Inside the cell, one conductor must gather the current of two electrode rolls and bring it to the positive post. Please design it.

Datum is the post's axis; y runs inboard, x across the cell. The post is aluminium, with a 28 mm flange to lie against and a centring pip 4.85 mm across and 1.5 mm long. Two bundles of aluminium foil tabs arrive from below, one a roll. Each is joined over a strip from x = 10 to 20 mm on its own side, and from y = -6.5 to 45.5. Electrolyte is poured in from above at x = 0, y = 31.5 and must fall freely between the rolls. A plastic bay, 64.5 mm wide and running from y = -15.3 to 46.8, surrounds the piece.

It carries 140 A for hours and 280 A at most, soaked in electrolyte at the cathode's potential. We need 2,000,000 a year.

Post and tabs are aluminium, so I use 1050-H14, which conducts and welds well. A flat plate is enough, and it can be pierced and blanked in one press.

I make it 60 x 61.5 mm, which leaves 0.3 mm at each end of the bay to key it. A slot 12 mm wide and 24.5 mm long opens the inboard end below the filling point and leaves two prongs, 24 mm wide, one for each roll's tabs.

Thickness follows from current: 2 x 24 x 1.5 = 72 mm2, so even if all 140 A ran through the prongs they would see 1.9 A/mm2. At 1.5 mm the plate is also level with the end of the post's pip, where it is welded. The 5 mm hole clears the pip by 0.075 mm a side. All corners have a 3 mm radius in plan, so none can pierce foil or film. Blanking also leaves a burr along the edge, which could cut the tabs, so the plate must be blanked and fitted with that burr toward the post.

The model, in build123d:

```python
"""Positive connector. A forked plate: one prong for each roll, and the fill port between them. Inboard is -Y here."""

from build123d import *

PIP_HOLE = 5
LINK_W, LINK_T, LINK_R, LINK_OUT, LINK_IN, FORK_W, FORK_AT = 60, 1.5, 3, 15, 46.5, 12, 22
PRONG = [(FORK_W / 2, -FORK_AT), (FORK_W / 2, -LINK_IN), (LINK_W / 2, -LINK_IN), (LINK_W / 2, LINK_OUT)]
LINK = PRONG + [(-x, y) for x, y in PRONG[::-1]]

with BuildPart() as connector:
    with BuildSketch() as plan:
        Polygon(*LINK, align=None)
        fillet(plan.vertices(), LINK_R)
    extrude(amount=LINK_T)
    Hole(PIP_HOLE / 2)

result = connector.part
```
